This piece carries one battery pack at the side of a radio-controlled camera car, and ties together the two upright plates that it hangs between. The plates face each other 144 mm apart; each is 6 mm thick and has two 3.4 mm holes, 15 mm either side of the centre line, and the pack's underside lies 3 mm above the line of these holes. The pack measures 142 x 46 x 48 mm and weighs 540 g, so a kerb strike at three times gravity presses with 16 N. A 20 mm wide strap goes round pack and tray, centred 6 mm from mid-length. It lives in road spray, should be light, and 200 are needed a year.

The load is tiny; what sets the thickness is the joint to the upright plates. Screws through their holes can go straight into the tray's ends, which saves brackets. An M3 thread in the edge of a 6 mm plate leaves 1.5 mm of metal on each side, and puts the pack's seat 3 mm above the holes as asked.

So it is a flat 46 x 144 mm piece of 6061-T6, laser-cut, drilled and tapped in a jig, then anodised against the spray. It is as wide as the pack, so the strap pulls down squarely on both.

Two 24 x 40 mm windows take out about 29 g. They leave 11 mm rails along the sides and a 36 mm bridge in the middle, where the strap passes over solid metal. The 14 mm lands at the ends hold the threads: 8 mm are tapped, and the drill stops nearly 4 mm short of the window.

CAD program (CadQuery, mm):

```python
"""Tray."""

import cadquery as cq

SIDES = (1, -1)
PITCH = {3: 0.5, 4: 0.7, 5: 0.8, 6: 1.0, 8: 1.25, 10: 1.5}
THICK = 6
WING_Y = (-59, 91)
PACK = (46, 142, 48)
TRAY_SCREW = 15
TRAY_LENGTH = WING_Y[1] - WING_Y[0] - THICK


def tapped(at, along, m, depth):
    """The cutter of a tapped hole that runs from a point along y, up (1) or down (-1)."""
    r = (m - PITCH[m]) / 2
    drilled = depth + 3 * PITCH[m]
    profile = [(0, 0), (m / 2, 0), (m / 2, depth), (r, depth), (r, drilled), (0, drilled + 0.6 * r)]
    return (
        cq.Workplane("XY", origin=at)
        .polyline([(x, along * y) for x, y in profile])
        .close()
        .revolve(360, (0, 0), (0, 1))
    )


def rectangle(wide, high, radius):
    """A flat piece with rounded corners."""
    return cq.Workplane("XY").box(wide, high, THICK, centered=(True, True, False)).edges("|Z").fillet(radius)


tray = rectangle(PACK[0], TRAY_LENGTH, 1)

for s in SIDES:
    tray = tray.cut(rectangle(24, 40, 8).translate((0, s * 38, 0)))
    for x in SIDES:
        tray = tray.cut(tapped((x * TRAY_SCREW, s * TRAY_LENGTH / 2, THICK / 2), -s, 3, 8))

result = tray
```
